Electronics of an outdoor camera head lie in a bay on the side of a drive housing, which needs a removable cover. Datum: the centre of the housing's side face, x along its 77 mm length, y along its 118 mm width.

- The bay is 71 x 60 mm with 4 mm corners. Keep at least 13 mm of height free over all of it for plugs and leads.
- M3 threads lie at x ±18, y ±37.
- A soft rubber gasket, 1.5 mm thick, covers the face over its full length and 81 mm of its width. It should be squeezed by 20 to 25%, however hard the screws are tightened.
- It must keep out rain and survive knocks in rigging.
- Each head takes two, so 60 a year.

At 60 a year with a sealing face to hold, I mill it from solid 6061-T6.

To make the squeeze independent of the fitter's hand, the underside has a recess 81.4 mm wide and 1.15 mm deep. The strips outside it land metal on metal, and the gasket goes from 1.5 to 1.15 mm, which is 23%. Sheet sold as 1.5 mm can be as thin as 1.3 mm, though, and is then squeezed by only 12%. To stay within 20 to 25% it must measure 1.44 to 1.53 mm, so the sheet is gauged before gaskets are cut from it.

The room inside repeats the bay's 71 x 60 mm and is 14.5 mm deep under a 2.5 mm roof, so the cap stands 17 mm high. That leaves 3 mm end walls, which still press on the gasket. The sides rise 3 mm straight and then slope in to a flat top 72 mm wide; the slope takes off metal where nothing lies beneath.

Four M3 screws bear 5 mm above the housing in 6.2 mm counterbores, so the heads are sunk and short screws do. The counterbores stay 3.9 mm away from the room, and no screw opens into it.

The model, in CadQuery:

```python
"""Roll cap."""

import cadquery as cq

CLEAR = {2.5: 2.9, 3: 3.4, 4: 4.5, 5: 5.5, 6: 6.6}
SINK = {3: 6.2, 4: 8, 5: 9.5, 6: 11}
FRONT, BACK = -1, 76
BAY_L = 71
BAY_W = 60
BAY_R = 4
CAP_SCREW_X, CAP_SCREW_Y, CAP_GRIP, CAP_ROOF = 18, 37, 5, 2.5
ROLL_CAP = dict(half=59, top=36, straight=3, high=17)
CAP_STEP = 14.5  # a room deeper than 14.5 would narrow to 49 above that; this one ends there
CAP_GASKET_GAP = 1.15
CAP_GASKET_W = 81


def mirrored(half):
    """A symmetric outline from its right half."""
    return [*half, *((-x, y) for x, y in reversed(half))]


CAP_SCREWS = [(x, y) for x in (-CAP_SCREW_X, CAP_SCREW_X) for y in (-CAP_SCREW_Y, CAP_SCREW_Y)]
size = ROLL_CAP

length, room = BACK - FRONT, size["high"] - CAP_ROOF

gasket = cq.Workplane("XY").box(
    2 * length, CAP_GASKET_W + 0.4, CAP_GASKET_GAP, centered=(True, True, False)
)
bay = (
    cq.Workplane("XY")
    .box(BAY_L, BAY_W, min(room, CAP_STEP), centered=(True, True, False))
    .edges("|Z")
    .fillet(BAY_R)
)

cover = (
    cq.Workplane("YZ")
    .workplane(offset=-length / 2)
    .polyline(
        mirrored([(size["half"], 0), (size["half"], size["straight"]), (size["top"], size["high"])])
    )
    .close()
    .extrude(length)
    .cut(gasket)
    .cut(bay)
)

# Room for socket screws whose heads bear at the seats.
cover = (
    cover.faces(">Z")
    .workplane(origin=(0, 0, size["high"]))
    .pushPoints(CAP_SCREWS)
    .cboreHole(CLEAR[3], SINK[3], size["high"] - CAP_GRIP)
)

result = cover
```
